This piece joins a stump cuff to a prosthetic finger and forms its first hinge. Origin at the pin's middle; x to the thumb, y to the palm, z to the fingertip.

- **Tongue:** 8.8 mm wide, end radius 5.2, palm face at y 5.2, back shoulder at z 0 from y −5.2 to −7.25. Swings 90° to the palm; stop it at both ends.
- **Pin:** 2 × 16 mm, trapped by soft hollow caps, stem 6.8 mm, head 8.9 mm.
- **Cuff:** snaps on below z −7, 19.5 mm across there and 23 mm lower down; mustn't turn. It will be cut to suit.
- **Stump:** touches at z −10.8.
- **Line:** 0.6 mm, 45 N; from (2, 2.5, 12), 6 mm palmward of the pin, out at the back toward (−14, −16, −52).
- **Rubber cord:** 1.5 mm, arrives at x −2, y −3.6; hold it, resettable with the cuff on.

Worst load: 20 N backward at z 43. 100 a year.

The press sets the hinge: 20 × 43 / 6.3 = 137 N between hood and shoulder, and the same on the pin. Bosses in the cap seats let the pin bear over 3.2 mm in each cheek, at 11 MPa, which PLA carries. It is filament printed standing on its foot, then drilled.

The cheeks are 3.5 mm thick and 10 mm apart, with 0.45 mm washers that leave 0.15 mm a side. The hood stops the tongue at straight, the fork's floor at 90°.

The line turns over a face of 2.4 mm radius, 45 / (2.4 × 0.6) = 31 MPa, and leaves through a block 10 mm wide. The block stands 0.2 mm proud of the cuff and keeps it from turning. A 17.8 mm ridge under a 15.2 mm neck holds the cuff, and the underside is dished for the stump.

An M2.5 set screw clamps the cord. It slants up 18° so that a driver clears the cuff.

The part in CadQuery (millimetres):

```python
"""Base knuckle."""

import math
import cadquery as cq

BASE_HEIGHT = 164
PIN_D, PIN_LENGTH = 2, 16
TONGUE_R = 5.2
BACK_HEIGHT = 7.25
FORK_WIDTH = 10
FORK_R = 5.6
CHEEK_R = 6.4
CHEEK_X = 8.5
CHEEK_ROUND, CHEEK_INNER_ROUND = 1.9, 0.8
WASHER_R = 2.5
WASHER_HEIGHT = 0.45  # leaves 0.15 on each side of the tongue, and is filed until the hinge swings freely
LEAD_IN = 0.3
SNAP_RAMP = 25  # degrees from the axis, on which a soft lip rides over a ridge
SOFT_PLAY = 0.05  # between a soft piece and its seat
PLUG_BORE = 6.4
PLUG_FLOOR = 6.7  # from the middle of the fork
BOSS_R, BOSS_FOOT_R = 1.8, 2.5  # a boss on that floor carries the end of the pin, and the plug is hollow over it
PLUG_BEAD, PLUG_BEAD_LENGTH = 0.4, 0.7  # a bead on the stem locks in a groove of the seat
PLUG_HEAD_R = 4.5
PLUG_SEAT = 0.5
CORD_X = 2  # each cord runs this far to one side of the middle
TENDON_D = 0.6  # braided line of 100 lb
TENDON_TUNNEL = 1.5
TENDON_BEND = 2.4  # radius of every face in the finger that the tendon slides over: 31 MPa at the rated pull
ELASTIC_D, ELASTIC_TUNNEL = 1.5, 2
ELASTIC_ARM = 3.6  # from the pin, on the back side
GROOVE_EASE = 0.1  # a groove is this much wider than its tunnel
SCREW_LENGTH = 5
SCREW_PILOT = 2.1  # 0.85 d, clear of the screw's root of 1.95; each screw forms its thread before its cord goes in, so that the clamping can be felt
RELIEF_D, RELIEF_LENGTH = 2.8, 1.5  # round the screw's point; its flat floor is the cord's seat, level with the tunnel's wall
DRIVER_BORE = 2.8
SQUEEZE = 0.4  # share of its diameter that a cord keeps under its screw
FOOT_R = 9.75
SEAM_Z = -7
FOOT_Z = -12.2
NECK_R = 7.6
RIDGE_R = 8.9
RIDGE_Z, RIDGE_LAND = -9.8, 0.7
RIDGE_RELEASE = 15  # slope of the face that the lip holds on: the press on the pad opens the lip by half its depth, and a thumbnail peels it off
FOOT_FUNNEL = 1.8
DISH_R, DISH_Z = 7.2, -10.8  # the foot's underside is dished for the end of the stump, and sanded smooth
TAIL_R, TAIL_Z, TAIL_ARC = 4.8, -9.8, 100  # a groove in the dish, with its roof at this height, takes the base elastic's tail
HOOD_CORNER = (7.2, 6.1)
HOOD_BACK = 7.15
BLOCK_WIDTH = 10
BLOCK_PROUD = 0.2  # beyond the socket, so that the tendon clears it
BLOCK_CROWN = 0.4
GUSSET, GUSSET_Y = 2, -4.5
RAMP_BLEND = (2, 0.8)  # the ramp curves out of the block's face: so far up, and so far in
TUNNEL_X, TUNNEL_Z = 1.5, -9.1  # the tendon's, across the foot
EXIT_X, EXIT_Z = 1.2, -9.6
EXIT_D, EXIT_DEPTH = 2.3, 2
SADDLE_Y = 5.8  # centre of the round face over which the tendon leaves the foot on the palm side
BASE_SCREW_Z, BASE_SCREW_SLANT = -9.1, 18
BORE_END = 18
SOCKET_WALL = 2.5
HOOD_X = 8.2
LINK_BORE_Y = -1.5  # y of the bore in the wrist link, a separate piece at the line's far end; the line's exit is aimed at it
LINK_NOSE_AT = (-13.8, -15, BASE_HEIGHT - 52)
LINK_SWING, LINK_RISE = 16, 5
CHEEK_IN = FORK_WIDTH / 2
BOSS_X = PIN_LENGTH / 2 + SOFT_PLAY
PLUG_BEAD_R = PLUG_BORE / 2 + PLUG_BEAD
SOCKET_R = max(BORE_END / 2, RIDGE_R) + SOCKET_WALL
BLOCK_Y = -SOCKET_R - BLOCK_PROUD
RAMP_RUN = 1 / math.tan(math.radians(SNAP_RAMP))
BASE_AT = cq.Vector(0, 0, BASE_HEIGHT)
LINK_AT = (cq.Location(LINK_NOSE_AT)
           * cq.Location((0, 0, 0), (1, 0, 0), -LINK_RISE)
           * cq.Location((0, 0, 0), (0, 1, 0), LINK_SWING))
BASE_SADDLE = (SADDLE_Y, TUNNEL_Z + (TENDON_TUNNEL - GROOVE_EASE) / 2 + TENDON_BEND)
EXIT_CORNER = cq.Vector(TUNNEL_X, BLOCK_Y - TENDON_TUNNEL / 2 + LEAD_IN, TUNNEL_Z)
LINK_MOUTH = cq.Vector(*(LINK_AT * cq.Location((0, LINK_BORE_Y, 0))).toTuple()[0])
EXIT_WAY = (LINK_MOUTH - BASE_AT - EXIT_CORNER).normalized()
BASE_TENDON_WAY = [cq.Vector(TUNNEL_X, SADDLE_Y - TENDON_TUNNEL / 2, TUNNEL_Z), EXIT_CORNER, EXIT_CORNER + EXIT_WAY * (2 * TENDON_BEND)]
TAIL_FROM = math.degrees(math.atan2(-ELASTIC_ARM, -CORD_X))
ELASTIC_SEAT, TENDON_SEAT = ((d + GROOVE_EASE) / 2 for d in (ELASTIC_TUNNEL, TENDON_TUNNEL))
BASE_CLAMP = (
    cq.Vector(-CORD_X, -ELASTIC_ARM - ELASTIC_SEAT, BASE_SCREW_Z),
    cq.Vector(0, math.cos(math.radians(BASE_SCREW_SLANT)), math.sin(math.radians(BASE_SCREW_SLANT))),
    SCREW_LENGTH + ELASTIC_D * SQUEEZE,
)


def bore(at, along, d, depth):
    return cq.Solid.makeCylinder(d / 2, depth, at, along)


def lead_in(at, along, d):
    """Chamfers the mouth of a bore."""
    return cq.Solid.makeCone(d / 2 + LEAD_IN, d / 2 - LEAD_IN, 2 * LEAD_IN, at, along)


def tendon_groove(x, width, saddle, *corners):
    """A groove within the corners (y, z), which leaves standing the round face that the tendon bends over."""
    plane = cq.Workplane("YZ", origin=(x, 0, 0))
    round_face = cq.Workplane("YZ", origin=(x, 0, 0)).moveTo(*saddle).circle(TENDON_BEND).extrude(width, both=True)
    return plane.polyline(corners).close().extrude(width / 2, both=True).cut(round_face)


def four_arcs(z, corner, side, back):
    """A section of the base knuckle: four arcs between the corners, through the sides, the back and the palm."""
    x, y = corner
    return (
        cq.Workplane("XY", origin=(0, 0, z))
        .moveTo(-x, y)
        .threePointArc((-side, 0), (-x, -y))
        .threePointArc((0, -back), (x, -y))
        .threePointArc((side, 0), (x, y))
        .threePointArc((0, back), (-x, y))
        .close()
    )


def block_section(z, y, gusset):
    """A section of the tendon block: a crowned face, and sides that flare by gusset."""
    half = BLOCK_WIDTH / 2
    return (
        cq.Workplane("XY", origin=(0, 0, z))
        .moveTo(-half, y + BLOCK_CROWN)
        .threePointArc((0, y), (half, y + BLOCK_CROWN))
        .lineTo(half + gusset, GUSSET_Y)
        .lineTo(-half - gusset, GUSSET_Y)
        .close()
    )


def foot_ridge():
    """The foot's outline (r, z) from its neck down: the face that the socket's lip holds on, the ridge and its lead-in."""
    crest = RIDGE_Z - (RIDGE_R - NECK_R) * math.tan(math.radians(RIDGE_RELEASE))
    land = crest - RIDGE_LAND
    return [(NECK_R, RIDGE_Z), (RIDGE_R, crest), (RIDGE_R, land), (RIDGE_R - (land - FOOT_Z) / RAMP_RUN, FOOT_Z)]


foot_corner = cq.Vector(HOOD_CORNER[0], HOOD_CORNER[1], 0).normalized() * FOOT_R
knuckle = cq.Workplane(obj=cq.Solid.makeLoft([
    four_arcs(SEAM_Z, (foot_corner.x, foot_corner.y), FOOT_R, FOOT_R).val(),
    four_arcs(0, HOOD_CORNER, HOOD_X, HOOD_BACK).val(),
], True))

# Foot: funnel, neck, and the ridge that the socket's lip snaps over
foot = (
    cq.Workplane("XZ")
    .polyline([(0, SEAM_Z), (NECK_R + FOOT_FUNNEL, SEAM_Z), (NECK_R, SEAM_Z - FOOT_FUNNEL), *foot_ridge(), (0, FOOT_Z)])
    .close()
    .revolve(360, (0, 0, 0), (0, 1, 0))
)
knuckle = knuckle.union(foot)

# Tendon block, and the ramp from it to the hood
block = block_section(FOOT_Z, BLOCK_Y, 0).extrude(SEAM_Z - FOOT_Z)
ramp = cq.Solid.makeLoft([
    block_section(SEAM_Z, BLOCK_Y, GUSSET).val(),
    block_section(SEAM_Z + RAMP_BLEND[0], BLOCK_Y + RAMP_BLEND[1], GUSSET).val(),
    block_section(0, LEAD_IN - BACK_HEIGHT, GUSSET).val(),
])
knuckle = knuckle.union(block).union(ramp)

# Cheeks, pocket, washers, plug seats and pin hole of the fork
cheeks = (
    cq.Workplane("YZ", origin=(CHEEK_IN, 0, 0))
    .circle(CHEEK_R)
    .extrude(CHEEK_X - CHEEK_IN)
    .faces(">X").edges().fillet(CHEEK_ROUND)
    .faces("<X").edges().fillet(CHEEK_INNER_ROUND)
    .mirror("YZ", union=True)
)

# The hood stops the tongue at straight, the floor in full bend.
far = 2 * CHEEK_R
pocket = (
    cq.Workplane("YZ")
    .polyline([(-far, 0), (0, 0), (0, -TONGUE_R), (far, -TONGUE_R), (far, far), (-far, far)])
    .close()
    .extrude(CHEEK_IN, both=True)
    .union(cq.Workplane("YZ").circle(FORK_R).extrude(CHEEK_IN, both=True))
)

washer = [(CHEEK_IN, 0), (CHEEK_IN, WASHER_R + WASHER_HEIGHT), (CHEEK_IN - WASHER_HEIGHT, WASHER_R), (CHEEK_IN - WASHER_HEIGHT, 0)]
plug_seat = [(BOSS_X, 0), (BOSS_X, BOSS_R), (PLUG_FLOOR, BOSS_FOOT_R), (PLUG_FLOOR, PLUG_BEAD_R), (PLUG_FLOOR + PLUG_BEAD_LENGTH, PLUG_BEAD_R),
             (PLUG_FLOOR + PLUG_BEAD_LENGTH + PLUG_BEAD, PLUG_BORE / 2), (CHEEK_X - PLUG_SEAT, PLUG_BORE / 2), (CHEEK_X, PLUG_HEAD_R), (SOCKET_R, PLUG_HEAD_R + LEAD_IN), (SOCKET_R, 0)]
washers, plug_seats = (
    cq.Workplane("XY").polyline(corners).close().revolve(360, (0, 0, 0), (1, 0, 0)).mirror("YZ", union=True)
    for corners in (washer, plug_seat)
)
knuckle = knuckle.union(cheeks).cut(pocket).union(washers).cut(plug_seats)
for side in (-1, 1):
    knuckle = knuckle.cut(lead_in(cq.Vector(side * BOSS_X, 0, 0), cq.Vector(-side, 0, 0), PIN_D))
knuckle = knuckle.cut(bore(cq.Vector(-CHEEK_X, 0, 0), cq.Vector(1, 0, 0), PIN_D, 2 * CHEEK_X))

# The tendon turns into the foot over a saddle, and out of the block in a bend that points at the link.
floor = TUNNEL_Z - TENDON_SEAT
knuckle = knuckle.cut(tendon_groove(
    TUNNEL_X, 2 * TENDON_SEAT, BASE_SADDLE, (SADDLE_Y - 1, floor), (SADDLE_Y, floor), (NECK_R, RIDGE_Z + LEAD_IN), (SOCKET_R, SEAM_Z),
    (SOCKET_R, 1 - TONGUE_R), (SADDLE_Y, 1 - TONGUE_R), (SADDLE_Y - 1, BASE_SADDLE[1])))
tendon_path = cq.Wire.makePolygon(BASE_TENDON_WAY).fillet(TENDON_BEND + TENDON_TUNNEL / 2)
tunnel = cq.Workplane("XZ", origin=BASE_TENDON_WAY[0].toTuple()).circle(TENDON_TUNNEL / 2).sweep(tendon_path)
tendon_exit = cq.Solid.makeLoft([
    cq.Wire.makeCircle(d / 2, cq.Vector(*at), cq.Vector(0, -1, 0))
    for at, d in (((EXIT_X, BLOCK_Y - GROOVE_EASE, EXIT_Z), EXIT_D), ((TUNNEL_X, BLOCK_Y + EXIT_DEPTH, TUNNEL_Z), 2 * TENDON_D))
])
knuckle = knuckle.cut(tunnel).cut(tendon_exit)

# The dish for the stump
dish_depth = DISH_Z - FOOT_Z
dish_sphere_r = (DISH_R**2 + dish_depth**2) / (2 * dish_depth)
knuckle = knuckle.cut(cq.Workplane("XY", origin=(0, 0, DISH_Z - dish_sphere_r)).sphere(dish_sphere_r))

# The base elastic's tunnel, and the groove for its tail
knuckle = knuckle.cut(bore(cq.Vector(-CORD_X, -ELASTIC_ARM, FOOT_Z), cq.Vector(0, 0, 1), ELASTIC_TUNNEL, -FOOT_Z))
tail = (
    cq.Workplane("XZ")
    .center(TAIL_R, (TAIL_Z + FOOT_Z) / 2)
    .rect(ELASTIC_D + GROOVE_EASE, TAIL_Z - FOOT_Z)
    .revolve(TAIL_ARC, (-TAIL_R, 0, 0), (-TAIL_R, 1, 0))
    .rotate((0, 0, 0), (0, 0, 1), TAIL_FROM - TAIL_ARC)
)
knuckle = knuckle.cut(tail)

# Its screw, and a trough for the driver in the floor of the fork
seat, way, mouth = BASE_CLAMP
driver = (
    cq.Workplane(cq.Plane(seat + way * mouth, cq.Vector(1, 0, 0), way))
    .center(0, -DRIVER_BORE / 2)
    .slot2D(2 * DRIVER_BORE, DRIVER_BORE, 90)
    .extrude(FOOT_R)
)
knuckle = (
    knuckle
    .cut(bore(seat, way, RELIEF_D, RELIEF_LENGTH))
    .cut(bore(seat, way, SCREW_PILOT, mouth))
    .cut(lead_in(seat + way * mouth, way * -1, SCREW_PILOT))
    .cut(driver)
)

result = knuckle
```
